Coolant is poured into a chiller's tank through this tube, which links the tank to a sloping fascia. The tank is rotationally moulded HDPE; its flat wall lies parallel to the fascia, 85 mm beneath the fascia's face, and has a 46 mm hole on the tube's axis. On the way the tube passes a 51 mm hole in the fascia, which must leave a few millimetres for the tank's scatter, and a 58 mm wide notch in a steel wall. Outside, a cap with a 45 mm thread of 4 mm pitch seals on the rim, 21.25 mm above the face, and is tightened with up to 1.5 N m. The liquid is water or glycol at -5 to 60 °C, the joint to the tank must stay tight for good, and 2,000 are made a year.

A joint that stays tight for good is a weld, and HDPE welds only to its own kind, so the neck takes the tank's material. It is injection-moulded, because the cap's thread and the sealing rim need truer sizes than the tank's process gives.

The neck is round throughout and can be spin-welded. A 55 mm flange, 3 mm thick, lies on the tank's wall, and a short spigot of 45.8 mm centres it in the 46 mm hole. The flange gives about 710 mm² of weld. At a mean radius of 25 mm, 1.5 N m loads it with 1,500 / (710 x 25) = 0.08 MPa.

The outside is 45 mm at the fascia and leaves 3 mm all round. The bore widens from 37 mm at the rim to 41 mm at the foot, about 1° a side, so that the core draws out downwards. The wall is 3.7 to 4 mm across the thread's crests and about 3 mm near the flange.

The part in build123d (millimetres):

```python
"""Filler neck."""

from build123d import *

CAP_H = 22.5
CAP_GAP = 3
CAP_WALL = 2.5
NECK_D = 45
NECK_THREAD = 19
NECK_DEEP = 85
GASKET_T = 2
GASKET_SQUEEZE = 0.25
NECK_RIM = CAP_GAP + CAP_H - CAP_WALL - GASKET_T + GASKET_SQUEEZE


def turned(*profile, mode=Mode.ADD):
    """A profile of (radius, z), revolved about z."""
    revolve(Face(Wire.make_polygon([(r, 0, z) for r, z in profile])), Axis.Z, mode=mode)


r, foot = NECK_D / 2, -NECK_DEEP
with BuildPart() as neck:
    turned((r - 4, NECK_RIM), (r - 2.6, NECK_RIM), (r, NECK_RIM - 1.5), (r, NECK_RIM - NECK_THREAD), (r + 1, foot + 3), (r + 5, foot + 3), (r + 5, foot),
           (r + 0.45, foot), (r + 0.4, foot - 3), (r - 2, foot - 3))

result = neck.part
```
